Foot for the right leg of a ladder, 60,000 a year. Datum: the point where the leg's centreline meets the floor; heights run up the leg.

The leg flares 10 degrees outward and leans 16 degrees, its top away from the climber; right is the climber's right. It is an aluminium channel, 64 mm deep and 27.5 mm wide over a raised band on its outer side, open towards the ladder's middle and cut square at 30 mm. One 5 mm rivet enters its outer wall at 46 mm.

Below comes a rubbery sole, 37 × 87 mm and level with the floor, its top 7 mm above it. A ring on the sole, 32.4 × 82.4 mm and 5 mm high, should sit tight in the foot. Two pegs run up parallel to the leg, 14 mm before and behind its centre. Their 5 mm necks hold a plate lying between 27 and 30 mm.

In the worst case one leg carries the whole 1,500 N. Expect mud, water and knocks.

This is a sleeve above and a shoe below, moulded in PP, which shrugs off water and knocks.

The socket is 27.9 × 64.4 mm, 0.2 mm a side over the leg, with walls that thicken from about 2.4 mm at the top (2.2 mm at the back) to 3.1 mm at the deck. Its top edge is cut parallel to the floor, 64 mm above it, so the leg is held over about 37 mm at its centre. One rivet keeps the foot on; the load doesn't pass through it.

The leg stands on a 3 mm deck. The channel's three sides run along about 118 mm of the deck's edge, so 1,500 N gives 1,500 / (118 × 3) = 4.2 MPa of shear. Two 5.3 mm holes in the deck take the sole's pegs. Pegs and rivet fill their holes, so without a drain the socket would hold about 55 ml of rain and mud round the leg's end, and frost could split it. A 5 mm hole is therefore drilled through the wall on the leg's open side, 24 mm behind the centre and 33 mm up. There the deck slopes down towards it, and the leg's rear flange clears it by 1.5 mm. It starts 0.5 mm above the deck, so the drill spares the deck, and less than 0.1 ml stays in the corner.

Below the deck the foot spreads to the sole's 37 × 87 mm, squared to the floor and not to the leg. It is cored out from below, which keeps the walls even and makes the pocket that grips the sole's ring.

The part in CadQuery (millimetres):

```python
"""Right foot.

z runs up the leg, x outward, and -y is the climber's side. The origin is on the floor, in the middle of the
channel without its band: 0.75 mm inside the middle of the leg's 27.5 mm.
"""

import math

import cadquery as cq

STANDING = 32
LEAN = STANDING / 2
PLAY = 0.5
RUN = 0.3
WALL, DRAFT = 2.5, 1  # of the mouldings
RIVET_PASS = 5.5
RAIL_D = 55
CHANNEL_W = 26
BAND_H = 1.5
FLANGE = 4
WEB = 2
CHANNEL_D = RAIL_D + 2 * (PLAY + FLANGE)
BAND_X = CHANNEL_W / 2 + BAND_H
FLARE = 10
FOOT_H, FOOT_RIVET, SOLE_T, SOLE_W, SOLE_L = 64, 46, 7, 37, 87
FOOT_SEAT, SEAT_T, FOOT_FIT = 30, 3, 0.4  # from the floor to the rail's end; the foot's deck under it
PEG_D = 5
PEG_Y = 14


def handed(piece, side):
    return piece if side > 0 else piece.mirror("YZ")


SOCKET_W, SOCKET_D, SOCKET_X = CHANNEL_W + BAND_H + FOOT_FIT, CHANNEL_D + FOOT_FIT, BAND_H / 2
PEGS = [(SOCKET_X, s * PEG_Y) for s in (1, -1)]
FOOT_GRIP = WEB + WALL + 0.7
FOOT_HOLE = (BAND_X - WEB + FOOT_GRIP, 0, FOOT_RIVET)
DRAIN_D, DRAIN = 5, (SOCKET_X, 24, FOOT_SEAT + 3)  # out through the leg's open side, clear of its flange and of the deck


def floor(height):
    """A plane parallel to the floor, in the frame of the right leg's floor point."""
    lean, flare = math.radians(LEAN), math.radians(FLARE)
    up = cq.Vector(math.cos(lean) * math.sin(flare), -math.sin(lean), math.cos(lean) * math.cos(flare))
    return cq.Plane(
        origin=(SOCKET_X, 0, (height - up.x * SOCKET_X) / up.z),
        xDir=cq.Vector(0, up.z, -up.y).cross(up),
        normal=up,
    )


def rounded(w, l, r):
    return cq.Sketch().rect(w, l).vertices().fillet(r)


def pad(rows, r):
    """A loft through level sections: height, width, length."""
    sections = [rounded(w, l, r).moved(floor(height).location) for height, w, l in rows]
    return cq.Workplane("XY").placeSketch(*sections).loft(ruled=True)


def socket_plane(z):
    return cq.Workplane("XY", origin=(SOCKET_X, 0, z))


def slab(height, thickness):
    """Everything from a level upwards, as far as the thickness."""
    return cq.Workplane(floor(height)).rect(300, 300).extrude(thickness)


def foot_body():
    socket = socket_plane(FOOT_SEAT).placeSketch(rounded(SOCKET_W, SOCKET_D, 1)).extrude(FOOT_H, taper=-0.5)
    return (
        socket_plane(FOOT_H + 20)
        .placeSketch(rounded(SOCKET_W + 2 * WALL + 0.2, SOCKET_D + 2 * WALL + 0.2, 3.5))
        .extrude(-FOOT_H - 30, taper=-0.5)
        .intersect(slab(SOLE_T + 1, FOOT_H - SOLE_T - 1))
        .union(pad([(SOLE_T, SOLE_W, SOLE_L), (22, SOLE_W - 0.6, SOLE_L - 2), (32, SOLE_W - 5, SOLE_L - 18)], 6))
        .cut(socket)
    )


def foot_room():  # cored out from below
    deck = socket_plane(FOOT_SEAT - SEAT_T)
    core = deck.placeSketch(rounded(SOCKET_W, SOCKET_D, 3)).extrude(-FOOT_SEAT, taper=-0.5)
    above = (
        socket_plane(FOOT_SEAT - SEAT_T)
        .placeSketch(rounded(SOLE_W, SOCKET_D + 2 * WALL, 1))
        .extrude(FOOT_H, taper=-DRAFT)
    )
    return (
        pad([(SOLE_T, SOLE_W - 5, SOLE_L - 5), (21, SOLE_W - 6, SOLE_L - 7), (27, SOLE_W - 9, SOLE_L - 18)], 3.5)
        .union(core)
        .cut(above)
        .intersect(slab(SOLE_T, 2 * FOOT_H))
    )


side = 1
drilled = True

foot = foot_body().cut(foot_room())
foot = foot.cut(
    cq.Workplane("XY", origin=(0, 0, FOOT_SEAT))
    .pushPoints(PEGS)
    .circle((PEG_D + RUN) / 2)
    .extrude(-(SEAT_T + 1))
)
if drilled:
    foot = foot.cut(cq.Workplane("YZ", origin=FOOT_HOLE).circle(RIVET_PASS / 2).extrude(-2 * WALL))
    foot = foot.cut(cq.Workplane("YZ", origin=DRAIN).circle(DRAIN_D / 2).extrude(-SOLE_W))

result = handed(foot, side)
```
